Inside a spin coater's cabinet, a shaft round the solvent drain keeps leaks away from the mains inlet. We need its right wall, which also holds the shaft down; 200 a year.

Datum: middle of the shaft's front, at the cabinet floor's underside; x right, y rear, z up, in mm.
- The floor is 1.52 thick and open from y −1.5 rearward over x ±23.5. In front of that it offers two M4 threads at x ±10, y −9.
- A partner sheet, 1.21 thick, forms the left wall (outer face x −23) and the front wall (front face y 1.21, reaching x 20). It starts at z −1 and has no fixing of its own.
- The mains inlet's body begins at x 28.7 and reaches z 43.
- The port plate stands at y 87; the end of a screw reaches forward from it to y 83.8, at x 24.
- A pump hose and data leads cross this side above z 95.
- A cable-tie mount, 19 square, sticks on the front at x 0, z 36. It holds the inlet's mains leads.

Leaked solvent must run out to the bench and never lie in the shaft.

One folded sheet can be wall, floor and bracket at once. I use 1.21 mm DC01, laser cut, folded and tumbled, then spot welded to the partner sheet and powder coated with it.

The wall's outer face stands at x 23, 5.7 mm from the inlet's body. It is 86 mm high, twice the inlet's height, and stays below the hose and the leads. It ends at y 83, short of the port plate and its screw.

At the bottom a 40 mm flap folds inward, at the wall 1 mm below the cabinet floor. It stops 4.8 mm short of the left wall, so a leak runs off its edge to the bench. On a level flap a thin film could stay until it dries. That would miss the need that no solvent lies in the shaft: over the flap's 78 x 37 mm, a film of only 0.1 mm is 0.3 ml. So the angle between wall and flap is 93°, not 90°: the free edge hangs 2 mm lower, 3 mm below the cabinet floor, and the leak runs to it.

At the front a 40 mm lap lies flat against the partner's front wall. That gives the welds their area and the tie mount a flat face. From the lap's lower edge a foot 34 mm wide folds forward onto the cabinet floor, with two 4.5 mm holes for the M4 screws. These two screws hold the whole shaft. They must earth it too, because the shaft carries mains leads and can be touched from below, and with powder coat under both heads they wouldn't surely do so. So a 10 mm circle round the hole at x 10, on top of the foot, is masked from the coat, and that screw gets a toothed washer, which bonds the shaft to the earthed floor.

The model, in build123d:

```python
"""Drip guard side. The shaft's right wall, toward the mains inlet. A leak runs off its floor flap to the bench; its lap carries the guard and has the foot."""

from math import cos, radians, sin, tan
from build123d import *

CLEAR = {3: 3.4, 4: 4.5, 5: 5.5, 6: 6.6, 8: 9}
SHEET, PAN_T, BEND_R, RELIEF = 1.21, 1.52, 1.5, 2
DRIP_GUARD_W = 46
DRIP_GUARD_L = 83
DRIP_SIDE_H = 86
DRIP_EDGE = 1
DRIP_FLAP_W = 40
DRIP_FLAP_FALL = 3  # the floor flap falls by so many degrees to its free edge
DRIP_FOOT, DRIP_SCREWS = (34, 15), [(-10, -9), (10, -9)]  # the second hole earths the shaft: masked 10 wide on top, under a toothed washer
BELOW = (Align.CENTER, Align.CENTER, Align.MAX)


def outline(*corners, plane=Plane.XY):
    """A polygon; a third number rounds that corner."""
    with BuildSketch(plane) as sketch:
        turn = sum(a[0] * b[1] - a[1] * b[0] for a, b in zip(corners, corners[1:] + corners[:1]))
        Polygon(*[c[:2] for c in (corners if turn > 0 else corners[::-1])], align=None)
        for corner in corners:
            if len(corner) == 3:
                fillet(sketch.vertices().sort_by_distance((*corner[:2], 0))[0], corner[2])
    return sketch.sketch


def spots(points, z=0, turn=Location()):
    return [Pos(x, y, z) * turn for x, y in points]


def bore(places, d, depth):
    """Flat-bottomed holes."""
    with Locations(*places):
        Cylinder(d / 2, depth, align=BELOW, mode=Mode.SUBTRACT)


def setback(angle=90, t=SHEET):
    return (BEND_R + t) * tan(radians(angle / 2))


def flange(face, start, end, leg, angle=90, t=SHEET):
    """A bend and its leg, folded away from the sheet's outer face; the sheet lies left of start to end."""
    a, b = face.from_local_coords(start), face.from_local_coords(end)
    along, outer = (b - a).normalized(), BEND_R + t
    with BuildPart() as fold:
        with BuildSketch(Plane(a - face.z_dir * outer, along.cross(face.z_dir), along)):
            Circle(outer)
            Circle(BEND_R, mode=Mode.SUBTRACT)
            Polygon((0, 0), (0, -2 * outer), (2 * outer * sin(radians(angle)), -2 * outer * cos(radians(angle))), align=None, mode=Mode.INTERSECT)
            with Locations(Rot(0, 0, angle) * Pos(0, -outer)):
                Rectangle(leg - setback(angle, t), t, align=(Align.MIN, Align.MIN))
        extrude(amount=(b - a).length)
    return fold.part


right, front, low, knee = DRIP_GUARD_W / 2, setback(), setback() - DRIP_EDGE, PAN_T + setback()
(foot_w, foot_l), lap_back = DRIP_FOOT, Plane((0, SHEET, 0), (-1, 0, 0), (0, 1, 0))
outer_face = Plane.YZ.offset(right)
with BuildPart() as side:
    extrude(outline((front, knee), (front + RELIEF, knee, 0.6), (front + RELIEF, low), (DRIP_GUARD_L, low), (DRIP_GUARD_L, DRIP_SIDE_H, 3), (front, DRIP_SIDE_H),
                    plane=outer_face), -SHEET)
    add(flange(outer_face, (front + RELIEF, low), (DRIP_GUARD_L, low), DRIP_FLAP_W, 90 - DRIP_FLAP_FALL))
    add(flange(outer_face, (front, DRIP_SIDE_H), (front, knee), right + foot_w / 2))
    add(flange(lap_back, (-foot_w / 2, knee), (foot_w / 2, knee), foot_l + SHEET))
    bore(spots(DRIP_SCREWS, PAN_T + SHEET), CLEAR[4], SHEET)

result = side.part
```
